Needed: 50,000 a year of the reel body that turns spring torque into rope pull. The spring inside gives 640 N mm, and the 1 mm rope must then pull 14.7 N; 7.5 turns are wound on at 1.1 mm pitch. The spring is a 16 mm wide strip whose outer turn rests at 76 mm diameter and ends in a hook bent to 1.25 mm radius. The part turns on a greased 9.8 mm steel arbor at up to 220 rpm, in a case of 46.7 mm inner radius and 20.4 mm inner width, which runs out below, well clear of that radius, to the rope's outlet. Slack rope must not get past its edge. A cover 1.3 mm thick closes one side, held by four ST2.2 × 9.5 tapping screws at 40.3 mm radius. The rope ends in a 3 × 6 mm barrel that must pivot freely, its outer end in the cover. Worst loads: 73.5 N on the rope, 0.93 N m from the spring.

Torque over pull fixes the winding radius: 640 / 14.7 = 43.5 mm to the rope's centre, so the wall's radius is 43 mm. I mould it in PA6, which runs on the greased steel arbor without a separate bush.

The flange's radius is 45.8 mm. That leaves 0.9 mm to the round part of the case, but some 25 mm at the outlet, so it is the gap beside the flange that keeps the rope out: (20.4 − 16.4 − 2 × 1.3) / 2 = 0.7 mm, and 0.9 mm at most, with the drum against the case's other side. Both are less than the rope. A raised ring round the 10 mm bore takes the thrust, so the flange itself stays clear of the case.

Between the 43 mm wall and the spring at 38 mm, solid plastic would sink. Instead, six ribs, five bosses and a lug, one every 30°, carry the spring's outer turn. The lug is 1.8 mm thick, and the spring hooks round its free end, which is rounded.

Four bosses have 1.85 mm pilot holes for the cover's screws. The fifth holds the barrel's inner end in a 3.2 mm seat. From there the rope leaves through a notch with a rounded end, so it meets no sharp edge. The cup is 16.4 mm deep, 0.4 mm more than the strip.

The model, in build123d:

```python
"""Drum."""

from math import cos, radians, sin, sqrt, tan
from build123d import *

FINE_DRAFT = 0.7
PLAY = 0.2
PILOT = 1.85
BEARING_HOLE = 10
FLANGE_R, FLANGE_EDGE, DRUM_R, CUP_R, DRUM_W, DRUM_WALL = 45.8, 0.5, 43, 38, 16.4, 1.3
THRUST_D = 13
THRUST_H = 0.5
BOSSES, BOSS_D, BOSS_ANGLE, RIB, LUG_L, LUG_T = 4, 4.6, 30, 1.5, 6.5, 1.8
BOSS_AT = CUP_R + BOSS_D / 2
ANCHOR_ANGLE, RIB_ANGLES = 60, (90, 150, 180, 240, 270, 330)
STRIP_T = 0.45
CURL_R = 1.25
SPIRAL_TO = CUP_R - STRIP_T / 2
ROPE_D = 1
WIND_R = DRUM_R + ROPE_D / 2
STOP_D = 3
STOP_L = 6
ROPE_START, ROPE_GAP, LEAD_R = DRUM_W - (STOP_L + PLAY) / 2, 1.3, 10
LEAD_Y = sqrt((WIND_R - LEAD_R) ** 2 - (BOSS_AT - LEAD_R) ** 2)
DOWN = (Align.CENTER, Align.CENTER, Align.MAX)
OUTWARD = (Align.MIN, Align.CENTER)


def polar(radius, angle, z=0):
    return Vector(radius * cos(radians(angle)), radius * sin(radians(angle)), z)


def rise(length, angle):
    return length * tan(radians(angle))


def at_height(part, z):
    return part.edges().filter_by(lambda e: all(abs((e @ u).Z - z) < 1e-3 for u in (0, 0.5, 1)))


def turned(points):
    """A body of revolution about z from its corners: (radius, height), or (radius, height, fillet)."""
    with BuildPart() as body:
        with BuildSketch(Plane.XZ) as section:
            Polygon(*[p[:2] for p in points], align=None)
            for radius, height, rounding in (p for p in points if p[2:]):
                fillet(section.vertices().sort_by_distance((radius, height, 0))[0], rounding)
        revolve(axis=Axis.Z)
    return body.part


def drum_flange():
    """A flange with its bearing and thrust face; its inner face lies at z = 0."""
    with BuildPart() as part:
        Cylinder(FLANGE_R, DRUM_WALL, align=DOWN)
        chamfer(at_height(part, -DRUM_WALL), FLANGE_EDGE)
        Cylinder(THRUST_D / 2, DRUM_WALL + THRUST_H, align=DOWN)
        Hole(BEARING_HOLE / 2)
    return part.part


lean, inner, reach = rise(DRUM_W, FINE_DRAFT), DRUM_R - DRUM_WALL, DRUM_R - CUP_R - DRUM_WALL / 2
rim = Plane.XY.offset(DRUM_W).rotated((0, 0, ANCHOR_ANGLE))
bosses = [polar(BOSS_AT, ANCHOR_ANGLE), *PolarLocations(BOSS_AT, BOSSES, BOSS_ANGLE)]
with BuildPart() as part:
    add(drum_flange())
    add(turned([(inner - lean, 0), (DRUM_R, 0), (DRUM_R - lean, DRUM_W), (inner, DRUM_W)]))
    with BuildSketch():
        with Locations(*bosses):
            Circle(BOSS_D / 2)
        with Locations(*[Rot(0, 0, angle) * Pos(CUP_R, 0) for angle in RIB_ANGLES]):  # ribs and bosses carry the spring's outer turn
            Rectangle(reach, RIB, align=OUTWARD)
        with Locations(Pos(SPIRAL_TO + CURL_R, CURL_R - STRIP_T / 2 - LUG_L) * Rot(0, 0, 90)):  # lug for the spring's outer hook
            SlotOverall(LUG_L, LUG_T, align=OUTWARD)
            with Locations((LUG_T / 2, -reach / 3)):
                Rectangle(LUG_T, 2 * reach / 3)
    extrude(amount=DRUM_W, taper=FINE_DRAFT)
    with BuildSketch(Plane.XY.offset(DRUM_W)):
        with Locations(*bosses):
            Circle(PILOT / 2)
    extrude(amount=-DRUM_W - DRUM_WALL, taper=FINE_DRAFT, mode=Mode.SUBTRACT)
    with BuildSketch(rim):  # the rope swings in this notch, and leaves it over a rounded end
        with Locations((BOSS_AT - LEAD_R, LEAD_Y)):
            Rectangle(LEAD_R + BOSS_D, LEAD_R / 2, align=Align.MIN)
            Circle(LEAD_R - ROPE_D / 2 - PLAY / 2, mode=Mode.SUBTRACT)
        with Locations((BOSS_AT, LEAD_Y)):
            Rectangle(2 * BOSS_D, LEAD_Y + BOSS_D / 2 + PLAY, align=(Align.CENTER, Align.MAX))
    extrude(amount=ROPE_START - ROPE_GAP / 2 - DRUM_W, taper=FINE_DRAFT, mode=Mode.SUBTRACT)
    with Locations(rim * Pos(BOSS_AT, 0)):  # the end stop pivots in this seat
        Hole((STOP_D + PLAY) / 2, STOP_L + PLAY)

result = part.part
```
